Design the piece that presses a wire of 0.5 to 2.5 mm² against a fixed copper upright, with at least 15 N on the largest. It carries no current by design, and must hold its force without retightening at up to 100 °C.

Datum: the upright's outer face, where the wire lies; heights are from the copper's underside.
- The upright is 0.76 mm thick. It is 4.3 mm wide up to 8.1 mm and 2.8 mm above that. From 9.7 mm it cranks inboard. A contact ridge on its outer face, centred 8.3 mm high, stands out 0.1 mm toward the wire.
- A 0.6 x 3.5 mm screwdriver comes down 4.0 to 6.9 mm inboard and must open a gap for a 2.8 x 2.0 mm gauge outside the face.
- A fixed post stands 1.7 to 3.7 mm inboard, 2.1 to 8.6 mm high.
- The chamber is 4.45 mm wide and runs from 0.8 to 10.2 mm high. Its inboard wall is 5.8 mm away at mid-height and slopes back to 8.1 mm at the top. A channel reaches 5.5 mm outside the face; its roof is 9.6 mm high and its floor slopes from 8.6 down to 7.4 mm.

Eight million a year; the blade must not be able to overbend it.

I want the clamping force to close on the copper itself, so the piece is a loop round the post. One leg lies on the upright's inner face. The other crosses over and has a window that hooks round the tongue, and the loop's urge to open pulls the wire inward.

301 stainless strip (1.4310 +C1900, stress-relieved after forming), 0.35 x 4.2 mm, fits the chamber. The window is 3.0 mm wide for the 2.8 mm tongue and leaves 0.6 mm on each side. I estimate 18 N on the largest wire, to be tested. At a lever of 8 mm and a section modulus of 0.086 mm³ that is about 1,700 MPa in the lower bend, so the temper matters: a softer one takes more set and gives about 15 N, with nothing to spare. The window's length of 3.85 mm gives a 2.4 mm gap for the wire; then its far end meets the fixed leg's 2.0 mm tongue, which stops overbending.

Eight million a year pays for piercing in strip and forming on a multi-slide. The tight bends have inner radii of 1.4 and 1.45 mm, at least four times the thickness. The loop is to be formed 6° wider than it sits, for preload, and the window's edge stays sharp to bite.

CAD program (CadQuery, mm):

```python
"""Spring, drawn as it sits on the upright.

X points outward, with the upright's outer face at X = 9.55; Y is the height from the copper's underside; Z = 0 is the middle of the strip's width.
"""

import math

import cadquery as cq

BAR_T = 0.76
UPRIGHT = 9.55
SPRING_T = 0.35
SPRING_W, SPRING_TONGUE_W, WINDOW_W = 4.2, 2.0, 3.0
WINDOW_L = 3.85  # with 2.4 clear over the ridge, its far end meets the fixed leg's tongue, so that the loop can't be overbent
SPRING_TIP, SPRING_TONGUE, SPRING_BOW = (UPRIGHT - BAR_T - SPRING_T / 2, 9.7), 1.0, 3.5
SPRING = [2.55, (2 * SPRING_BOW, 15, 2.55), (-162, 1.45, 4.9), (-97.5, 1.4, 2.0), (-19, 8, 2.25)]  # fixed leg, back, cross leg, tail
SPRING_GRIP = 0.04  # the window's edge is drawn this far into the tongue that it presses on


def polar(point, length, angle):
    """The point at a length and an angle from another."""
    a = math.radians(angle)
    return point[0] + length * math.cos(a), point[1] + length * math.sin(a)


def strip(start, heading, runs, thickness):
    """The edge of a bent strip, from the start and heading of its middle line."""
    # the middle line's points and headings: the first run's ends, then each bend's middle and end and its run's end
    stations = [(start, heading), (polar(start, runs[0], heading), heading)]
    for angle, radius, length in runs[1:]:
        turn = math.copysign(90, angle)
        middle_radius = radius + thickness / 2
        centre = polar(stations[-1][0], middle_radius, heading + turn)
        for part in (angle / 2, angle):
            stations.append((polar(centre, middle_radius, heading + part - turn), heading + part))
        heading += angle
        stations.append((polar(stations[-1][0], length, heading), heading))
    right = [polar(point, thickness / 2, direction - 90) for point, direction in stations]
    left = [polar(point, thickness / 2, direction + 90) for point, direction in stations]

    edge = cq.Workplane("XY").moveTo(*right[0]).lineTo(*right[1])
    for i in range(2, len(right), 3):
        edge = edge.threePointArc(right[i], right[i + 1]).lineTo(*right[i + 2])
    edge = edge.lineTo(*left[-1])
    for i in range(len(left) - 1, 1, -3):
        edge = edge.lineTo(*left[i - 1]).threePointArc(left[i - 2], left[i - 3])
    return edge.lineTo(*left[0]).close()


heading = -90 - SPRING_BOW
shoulder = polar(SPRING_TIP, SPRING_TONGUE, heading)
spring = strip(shoulder, heading, [SPRING[0] - SPRING_TONGUE, *SPRING[1:]], SPRING_T).extrude(SPRING_W / 2, both=True)
window = (
    cq.Workplane("XY", origin=(UPRIGHT - SPRING_GRIP - WINDOW_L / 2, shoulder[1] + 0.5, 0))
    .box(WINDOW_L, 3, WINDOW_W)
    .edges("|Y")
    .fillet(0.15)
)
spring = spring.cut(window)
# the fixed leg: its tongue stands in the window beside the bar's, and its shoulders keep the cross leg from diving
for start, length, width in (SPRING_TIP, SPRING_TONGUE, SPRING_TONGUE_W), (shoulder, SPRING[0] - SPRING_TONGUE, SPRING_W):
    spring = spring.union(strip(start, heading, [length], SPRING_T).extrude(width / 2, both=True))

result = spring
```
